Warm air from a fuel cell leaves through slots in an upright box wall, right in front of a rear tyre. Design a cover that keeps the tyre's spray out and lets the air go. 100 a year.

Datum: the middle of the slotted field, which is 68 mm wide and 151 mm high, with about 60 cm² open.

- 85 mm below the datum the tyre comes within 37 mm of the wall; above that it curves away.
- The wall has M5 nuts 93 mm above and 93 mm below the datum, both 9 mm toward the vehicle's middle. The upper one sits in the flange of the box's lid, behind the wall, and its screw holds the lid too.
- A steel strap 35 mm wide lies on the wall from 42 mm above the datum upward, its centre 44 mm outboard. With its screw heads it stands 6 mm proud.

It sees water, stones and vibration, and the air is damp.

The spray comes from straight behind, so the hood is a hat-shaped channel: a closed face toward the tyre, closed below and above, where sealant fills the notch at the strap, and open at both sides. The air turns and leaves sideways. Inside, each side opening is 28 x 164 mm, 92 cm² together, half as much again as the slots, so the hood isn't the narrowest point.

It stands 30 mm off the wall, which leaves 7 mm to the tyre at its closest. It is 94 mm wide and overlaps the slots at both sides.

One piece of 2 mm 5052 sheet, laser cut and with four bends, needs no tooling and withstands damp once painted. Feet 20 mm high carry one 5.5 mm hole each, over the wall's nuts.

The strap would hold the upper foot off the wall. There the foot is cut away and the top is cut back 5 mm, with 2 mm to spare beside the 3 mm strap and in front of it.

A 10 mm cut would clear the strap's screw heads too, but would leave a hole in the top, 26.5 mm wide and 7 mm deep over the strap, and water that runs down the wall would get through it to the slots' outer ends. 5 mm is enough, as the screw heads lie above and below the top. The 2 mm gap left round the strap is filled with sealant when the hood is fitted, and again whenever it has been off.

The model, in build123d:

```python
"""Outlet hood. Stands between the air outlet and the rear tyre, open at both sides; its upper foot is cut back for the steel strap on the wall, here called the hanger.

The origin is the vehicle's: the brief's datum, on the outside of the wall, lies at (135, -314, 348). x points to the tyre, -y outboard and z up."""

from build123d import *

CLEAR = {3: 3.4, 4: 4.5, 5: 5.5, 6: 6.6, 8: 9, 10: 10.5, 12: 12.5, 16: 16.5}
SHEET = 2
SHEET_R = 2
GAS_HALF = 135
SHELF_Z = 240
HANGER_Y = 358
HANGER_W = 35
LID_SCREW_Y = (-305, 0, 305)
LID_SCREW_Z = 441
HOOD_Y, HOOD_DEPTH, HOOD_HALF, HOOD_FOOT, HOOD_NOTCH = (-365, -271), 30, 84, 20, 5  # over the air outlet
MOUNT_H = 15
END_PLATE = (80, 140, 14)
CELLS = 60
CELL_PITCH = 2.5
FOIL_T = 1
PACK_H = CELLS * CELL_PITCH
STACK_Z = SHELF_Z + SHEET + MOUNT_H
STACK_H = 2 * END_PLATE[2] + 4 * FOIL_T + PACK_H


def on(point, z=(0, 0, 1), x=None):
    """A place at point with its z axis, and its x axis if that matters."""
    return Location(Plane(origin=point, z_dir=z, x_dir=x))


def folded(points, thickness, radius, plane=Plane.XZ):
    """The section of a bent sheet along its middle line, with the inside radius given."""
    with BuildSketch(plane) as sketch:
        with BuildLine():
            FilletPolyline(*points, radius=radius + thickness / 2)
        trace(line_width=thickness)
    return sketch.sketch


CUT = Mode.SUBTRACT


def wall(side, half, y, z):
    """A place on the outside of a box wall, z pointing out."""
    return on((side * half, y, z), (side, 0, 0), (0, 1, 0))


OUTLET_Z = STACK_Z + STACK_H / 2
HOOD_SCREWS = [wall(1, GAS_HALF, LID_SCREW_Y[0], z) for z in (2 * OUTLET_Z - LID_SCREW_Z, LID_SCREW_Z)]  # the upper one holds the lid too


def pierced(seats, d):
    """Holes through the sheet under those places, as tools."""
    return [seat * Solid.make_cylinder(d / 2, 4 * SHEET, Plane.XY.offset(-2 * SHEET)) for seat in seats]


foot, face, leg, toe = GAS_HALF + SHEET / 2, GAS_HALF + HOOD_DEPTH - SHEET / 2, HOOD_HALF - SHEET / 2, HOOD_HALF + HOOD_FOOT
corners = [(foot, -toe), (foot, -leg), (face, -leg), (face, leg), (foot, leg), (foot, toe)]
with BuildPart() as hood:
    extrude(folded([(x, OUTLET_Z + z) for x, z in corners], SHEET, SHEET_R, Plane.XZ.offset(-HOOD_Y[1])), HOOD_Y[1] - HOOD_Y[0], dir=(0, -1, 0))
    # The notch leaves 2 mm round the hanger, which is filled with sealant when the hood is fitted
    with Locations((GAS_HALF, HANGER_W / 2 + 2 - HANGER_Y, OUTLET_Z)):
        Box(2 * HOOD_NOTCH, HANGER_W, 2 * toe, align=(Align.CENTER, Align.MAX, Align.MIN), mode=CUT)
    add(pierced(HOOD_SCREWS, CLEAR[5]), mode=CUT)

result = hood.part
```
